A pusher squares cartons across a belt conveyor; this part is what it squares them against. Cartons are 140 mm wide, 102 long, up to 1 kg.

Take x from the belt's middle, y from the pusher's centre line (cartons come from +y) and z from the conveyor's bed.
- Belt: 150 mm wide, top at z 2.1. Its roller reaches x 77.
- Bed: ends at x 98. M5 threads at x 88, y −35 and y 20.
- The squared carton's side stands at x 70.3.
- A guide rail starts at y −70.
- Arriving cartons may sit with their side as far out as x 73.
- A second stream of cartons slides in from +x, off a deck that starts at x 133 with its top at z 3.1. They must get across this part onto the belt.

The pusher gives 79 N, at most 94. Cartons must not be scuffed. One per machine, 20 a year.

This is a fence from the belt's side and a ramp from the other, so I keep it low: 8.6 mm above the bed, 6.5 above the belt. It is milled from acetal, which slides well on card.

The face at x 70.3 lies inside the belt's edge. The underside is therefore cut away to z 3.5 as far as x 79, and a 5.1 mm lip reaches over the belt with 1.4 mm of air. Over its last 50 mm the face flares by 12 mm, to x 82.3, and gathers cartons that arrive too far out. The 85 mm of straight face takes the pusher's load.

The back falls from x 96 to x 131, where it is 2.6 mm high. That is 0.5 mm below the deck, so a carton's edge does not catch, and then it climbs at about 10°. The slope is faced in tilted jaws. Both M5 screws are countersunk, because cartons pass over them.

Cartons of the second stream tip over the top edge on the belt's side and drag their bottoms across it. A sharp edge can scuff them, so it is rounded to 1 mm, along the flare too; 4.1 mm of upright face remains.

The model, in build123d:

```python
"""Locator fence."""

from build123d import *

RIGHT, LEFT, BACK, FRONT, UP, DOWN = (Vector(v) for v in ((1, 0, 0), (-1, 0, 0), (0, 1, 0), (0, -1, 0), (0, 0, 1), (0, 0, -1)))
CLEAR = {3: 3.4, 4: 4.5, 5: 5.5, 6: 6.6, 8: 9}
SUNK_HEAD = 2.24  # diameters across the head of ISO 10642
PROFILE = 40
HALF = PROFILE / 2
CARTON_W = 140
LOCATE_Y = 195
BELT_Z = 1093
BELT_T = 2
ROLLER_D = 44
ROLLER_W = 154
LANE_Z = BELT_Z - BELT_T - ROLLER_D / 2
LANE_X = 88  # the screws' distance from the belt's middle
BED_T = 1.9
BED_Z = LANE_Z + HALF + BED_T
DATUM_X = CARTON_W / 2 + 0.3
GUIDE_UNDER, GUIDE_FOOT_X = BELT_Z + 1.4, ROLLER_W / 2 + 2  # guides and fence reach over the belt's edge
FENCE_Y, FENCE_TOP, FENCE_FLARE, FENCE_SCREW_YS = (140, 275), 1099.5, (12, 50), (160, 215)  # the locator squares the carton against it
FENCE_RAMP_X, FENCE_RAMP_LOW = (96, 131), 1093.5  # cartons from the side infeed ride over its back
FENCE_AT = [(LANE_X, y) for y in FENCE_SCREW_YS]
HIGH = (Align.CENTER, Align.CENTER, Align.MAX)


def facing(point, way, across=None):
    """The place at a point whose z looks that way and whose x lies across."""
    return Location(Plane(origin=point, z_dir=way, x_dir=across))


def middle(ends):
    return (ends[0] + ends[1]) / 2


def span(ends):
    return abs(ends[1] - ends[0])


def block(x, y, z, mode=Mode.ADD):
    """A box between two values of x, y and z."""
    with Locations((middle(x), middle(y), middle(z))):
        Box(span(x), span(y), span(z), mode=mode)


def bores(points, way, d, depth):
    """Round holes into the face that looks that way."""
    with Locations(*[facing(p, way) for p in points]):
        Cylinder(d / 2, depth, align=HIGH, mode=Mode.SUBTRACT)


def cones(points, way, d, mouth):
    with Locations(*[facing(p, way) for p in points]):
        Cone(d / 2, mouth / 2, (mouth - d) / 2, align=HIGH, mode=Mode.SUBTRACT)


def countersinks(points, way, d, depth):
    bores(points, way, CLEAR[d], depth)
    cones(points, way, CLEAR[d], SUNK_HEAD * d)


def prism(plane, corners, ends, radii=None, mode=Mode.ADD):
    """A polygon drawn on a plane, between two distances from it; radii rounds corners by their number."""
    with BuildSketch() as sketch:
        Polygon(*corners, align=None)
        for number, radius in (radii or {}).items():
            fillet(sketch.vertices().sort_by_distance((*corners[number], 0))[0], radius)
    extrude(plane.offset(min(ends)) * sketch.sketch, amount=span(ends), dir=plane.z_dir, mode=mode)


ramp = True

(front, rear), (wide, long), (crest, foot), top = [y - LOCATE_Y for y in FENCE_Y], FENCE_FLARE, FENCE_RAMP_X, FENCE_TOP - BED_Z
with BuildPart() as fence:
    prism(Plane.XY, [(DATUM_X, front), (foot, front), (foot, rear), (DATUM_X + wide, rear), (DATUM_X, rear - long)], (0, top))
    fillet(fence.edges().group_by(Axis.Z)[-1].sort_by(Axis.X)[:2], 1)  # face and flare: cartons from the side infeed tip over this edge
    block((DATUM_X, GUIDE_FOOT_X), (front, rear), (0, GUIDE_UNDER - BED_Z), Mode.SUBTRACT)
    countersinks([(x, y - LOCATE_Y, top) for x, y in FENCE_AT], UP, 5, top)
    if ramp:
        prism(Plane.XZ, [(crest, top), (foot, FENCE_RAMP_LOW - BED_Z), (foot, top)], (-rear, -front), mode=Mode.SUBTRACT)

result = fence.part
```
